When a transformer's core is already in its tank, the last low-voltage lead has to be joined to a bushing that is fitted from outside, and this part, fixed for good on the lead's end, makes that joint. The lead is 50 mm² copper, which needs a 9.2 mm bore, and carries 104 A; the bushing's M12 stem stands 14 mm out of a nut 18 across flats, against which the joint is locked with spanners in the open. To get there the part is drawn through a lined tube of 30 mm bore and a 28 mm hole at its end, and afterwards it is pushed back to rest inside that tube in oil at up to 85 °C; each transformer takes one, so 500 a year.

The joint is made at the mouth of a tube, so it should be one solid piece that a spanner can hold. Hexagon bar gives the flats for nothing. It is brass C360, turned to length, with a thread in one end and a plain bore in the other, where the lead is brazed in.

The bar is 19 across flats and about 22 over its corners, so it passes the 28 mm hole with 3 mm all round. Round the M12 thread it still has about 200 mm² of brass, or 0.5 A/mm² at 104 A.

The thread is 17 deep for 14 mm of stem, so the end face locks against the nut before the stem runs out of thread. The lead's bore is 9.2 and 15 deep. In the total length of 42, about 3 mm of solid metal remains between the two drill points, which keeps brazing metal and flux out of the thread.

CAD program (CadQuery, mm):

```python
"""Lead coupler. Brazed on the L2 lead. After tanking it is drawn out of the entry tube, and locked against the nut on the terminal's stem in the open."""

from math import copysign, radians, sqrt, tan
import cadquery as cq

PITCH = {5: 0.8, 6: 1, 8: 1.25, 10: 1.5, 12: 1.75}
DRILL_POINT = 140
STEM_D = 12
STEM_IN_CAP = 14
STEM_TAPPED = STEM_IN_CAP + 3
COUPLER_AF, COUPLER_L, COUPLER_FLOOR = 19, 42, 27
CONDUCTOR_BORE = 9.2


def turned(points):
    """A section revolved about Z, from corners (r, z)."""
    return cq.Workplane("XZ").polyline(points).close().revolve(360, (0, 0, 0), (0, 1, 0))


def hexagon(af, height):
    """A hexagon with both ends chamfered at 30 degrees."""
    point = af / sqrt(3) + 0.1
    drop = (point - af / 2) * tan(radians(30))
    face = af / 2 - 0.1
    envelope = turned([(0, 0), (face, 0), (point, drop), (point, height - drop), (face, height), (0, height)])
    return cq.Workplane("XY").polygon(6, 2 * af / sqrt(3)).extrude(height).intersect(envelope)


def tap_drill(d, pitch):
    return round(d - pitch, 1)


def drilled(d, mouth, floor, point=DRILL_POINT):
    """Corners of a blind hole, from its mouth to the drill's point."""
    return [(d / 2, mouth), (d / 2, floor), (0, floor + copysign(d / 2 / tan(radians(point / 2)), floor - mouth))]


def tapped(d, mouth, floor):
    """Corners of a blind thread, drilled two pitches deeper than it is tapped."""
    pitch = PITCH[d]
    return [(d / 2, mouth), (d / 2, floor), *drilled(tap_drill(d, pitch), floor, floor + copysign(2 * pitch, floor - mouth))]


def blind_thread(d, mouth, floor):
    return turned([(0, mouth), *tapped(d, mouth, floor)])


result = (
    hexagon(COUPLER_AF, COUPLER_L)
    .cut(blind_thread(STEM_D, 0, STEM_TAPPED))
    .cut(turned([(0, COUPLER_L), *drilled(CONDUCTOR_BORE, COUPLER_L, COUPLER_FLOOR)]))
)
```
